Door under the battery of a floor robot. The owner opens it with an ordinary screwdriver. Datum: the door's centre, heights above the floor.

- The underside lies at z 10 and nothing may stand below it.
- The battery opening is 76.6 × 38.6 mm. Round it runs a ledge at z 11.6, out to 81.4 × 42.4, with a 10.8 mm wide extension to each side for the screws.
- Screw posts stand 88 mm apart and end at z 14.3, in pockets 9 mm across. They take 2.9 mm screws with heads 5.5 across and 2.4 high.
- The battery weighs 200 g, its lower face is at z 13.1, and it must not rattle. It is 69 mm long and 37 mm wide, and its long edges are rounded by 9 mm. A 2 mm foam pad may lie between.
- A sag of 1 mm is acceptable.
- 60,000 a year.

The door only has to carry 2 N and the foam's light push, but it does so for years, and a flat ABS plate of 1.6 mm alone is too limp for that. It fills the ledge's depth and ends flush with the underside. Spread over the 88 mm between screws, the battery's weight would bend it by about 0.6 mm at first. Under a lasting load ABS creeps to about half its stiffness, so the sag would grow to about 1.2 mm, 0.2 mm over the limit. So two ribs stand on its inside along the long sides, 1 mm thick, 4 mm high, 60 mm long and 36 mm apart. They fit under the pack's rounded edges, make the plate over five times as stiff there and keep the lasting sag to about 0.3 mm.

The plate is 81 × 42 mm with 0.2 mm of play all round. A 10.4 mm wide ear at each end reaches the screw. There a cup rises to z 14.3, with a 1.6 mm floor for the head to bear on. The head ends at z 10.3 and so can't scratch the floor.

Between plate and battery 1.5 mm remain. The 2 mm foam is squeezed there by 0.5 mm against rattle. Without ribs the plate would sag by more than that, and the pack could come loose. With them the lasting sag takes 0.3 of the 0.5 mm, so about 0.2 mm of squeeze is left; whether that is enough once the plate sags is to be tested. Injection moulding forms plate, ribs and cups in one shot, without slides.

The part in CadQuery (millimetres):

```python
"""Battery door. The origin lies on the floor under the robot's centre, so the door's centre is at y -67.2."""

import cadquery as cq

CLEAR = {2.2: 2.5, 2.6: 3, 2.9: 3.3}
BELLY = 10
DOOR_Y, DOOR, DOOR_T, DOOR_SCREW, DOOR_EAR = -67.2, (81, 42), 1.6, 44, 14.3
DOOR_RIB, DOOR_RIB_Y = (60, 1, 4), 18  # length, thickness, height; distance from the door's middle

DOOR_SCREWS = [(DOOR_SCREW, 0), (-DOOR_SCREW, 0)]


def level(z):
    """A workplane at height z, centred on the door."""
    return cq.Workplane("XY", origin=(0, DOOR_Y, z))


plate = level(BELLY).rect(*DOOR).extrude(DOOR_T).edges("|Z").fillet(3)
ears = level(BELLY).slot2D(2 * DOOR_SCREW + 10.4, 10.4).extrude(DOOR_T)

# Ribs under the pack's rounded edges keep the plate from sagging over the years
ribs = (
    level(BELLY + DOOR_T)
    .pushPoints([(0, DOOR_RIB_Y), (0, -DOOR_RIB_Y)])
    .rect(*DOOR_RIB[:2])
    .extrude(DOOR_RIB[2], taper=0.6)
)

bosses = level(BELLY + 1).pushPoints(DOOR_SCREWS).circle(8.5 / 2).extrude(DOOR_EAR - BELLY - 1, taper=2)
head_pockets = level(BELLY).pushPoints(DOOR_SCREWS).circle(6.2 / 2).extrude(DOOR_EAR - 1.6 - BELLY, taper=2)
screw_holes = level(BELLY).pushPoints(DOOR_SCREWS).circle(CLEAR[2.9] / 2).extrude(DOOR_EAR - BELLY)

result = plate.union(ears).union(ribs).union(bosses).cut(head_pockets).cut(screw_holes)
```
